Water cools a diffusion pump's body through a tube wound round it in several lengths. This is the lowest. Heights are from the floor, angles anticlockwise from above.
- Wall: 5 mm steel, 510 mm outside up to 428 high, then widening evenly to 610 at 627. It takes about 10 kW/m².
- Start at 0°, centre 372 high, with 60 mm of straight for a 20 mm fitting.
- Pass over a duct at 90°. Its top is 380.5 high at the wall and falls 6.6° outward.
- Keep clear of a thermostat, 16 mm wide, at 110° and 415 high.
- End at 90°, centre 542 high and 294 from the axis. The next length joins there over an inner ferrule, 16.7 mm across with a 1 mm stop.
- The oil, up to 194 high, must stay hot.
- Water: 6 L/min, 4 bar. We handle tube up to 6 m.
- 200 a year.

The tube is annealed copper, 20 x 1.5: it doesn't rust, bends to the wall and brazes to it. Water at 4 bar stresses it by only 0.4 × 8.5 / 1.5 = 2.3 MPa.

The first quarter turn climbs 19 mm, which takes it over the duct with 1.6 mm to spare. From the end of the first turn it rises 53.5 mm a turn and follows the widening wall. The farthest wall is then about 28 mm from a tube's line and runs 10,000 × 0.028² / (2 × 50 × 0.005) = 16 K warmer, which is acceptable. At the thermostat the two turns leave 25 mm between them.

The 3.25 turns take about 5.7 m. Another full turn would add over 1.8 m and pass the 6 m limit.

The lower end has its 60 mm straight. The upper end stops 0.8 mm short of the joint's middle, to make room for the ferrule's stop. The lowest turn stays 168 mm above the oil.

The part in CadQuery (millimetres):

```python
"""Body coil A."""

from math import cos, radians, sin
import cadquery as cq

BODY_R = 255
BELT_R = 305
NECK_R = 256
SHELL_Z, LOWER_Z, BELT_Z, UPPER_Z, NECK_Z = 145, 428, 627, 882, 1163
SHELL = [(SHELL_Z, BODY_R), (LOWER_Z, BODY_R), (BELT_Z, BELT_R), (UPPER_Z, BELT_R), (NECK_Z, NECK_R)]
BRAZE_GAP = 0.1
BODY_TUBE = 20
TUBE_WALL = 1.5
TAIL = 3  # in diameters: straight ends that leave the wall and take the water fittings
BODY_COIL = [(0, 372), (0.25, 391),  # the first quarter turn climbs over the foreline cone
             (0.5, 400), (1, 422), (5, 636), (10, 890), (13.5, 1065)]
COIL_JOINTS = (0, 3.25, 6.25, 9.25, 12.25, 13.5)  # lengths of 6 m at most, brazed over ferrules at the back
JOINT_GAP = 1.6


def polar(r, angle):
    return r * cos(radians(angle)), r * sin(radians(angle))


def between(table, x):
    """Reads a table of (x, value) along straight lines."""
    (x0, a), (x1, b) = next((pair for pair in zip(table, table[1:]) if x <= pair[1][0]), table[-2:])
    return a + (b - a) * (x - x0) / (x1 - x0)


def body_coil(k):
    return dict(stations=BODY_COIL, turns=COIL_JOINTS[k:k + 2], wall=SHELL, d=BODY_TUBE)


def coil_point(stations, wall, d, angle):
    """Radius and height of the centre of a tube that lies on a wall of (z, radius)."""
    z, reach = between(stations, angle / 360), d / 2 + BRAZE_GAP
    return max(between(wall, z + dz) + dr for dr, dz in (polar(reach, lean) for lean in range(-15, 16))), z


def tails(stations, turns, d):
    """The straight length at each end of a piece of coil: none where the next piece joins."""
    return [TAIL * d * (turns[k] == stations[k][0]) for k in (0, -1)]


def coil(stations, turns, wall, d):
    angles = range(round(360 * turns[0]), round(360 * turns[1]) + 1, 15)
    points = [cq.Vector(*polar(r, angle), z) for angle in angles for r, z in [coil_point(stations, wall, d, angle)]]
    path, parts = cq.Edge.makeSpline(points), len(points) // 12
    first, last = [0 if tail else JOINT_GAP / 2 / path.Length() for tail in tails(stations, turns, d)]
    marks = [path.paramAt(first + (1 - first - last) * k / parts) for k in range(parts + 1)]
    along = path.tangentAt(first)
    piece = (
        cq.Workplane(cq.Plane(path.positionAt(first), xDir=(0, 0, 1), normal=(along.x, along.y, 0)))
        .circle(d / 2)
        .circle(d / 2 - TUBE_WALL)
        .sweep(cq.Wire.assembleEdges([path.trim(*ends) for ends in zip(marks, marks[1:])]), isFrenet=True)
    )
    for side, tail in zip(("<Z", ">Z"), tails(stations, turns, d)):
        if tail:
            end = piece.faces("%PLANE").faces(side).val()
            piece = piece.union(cq.Workplane(obj=cq.Solid.extrudeLinear(end, end.normalAt() * tail)))
    return piece


result = coil(**body_coil(0))
```
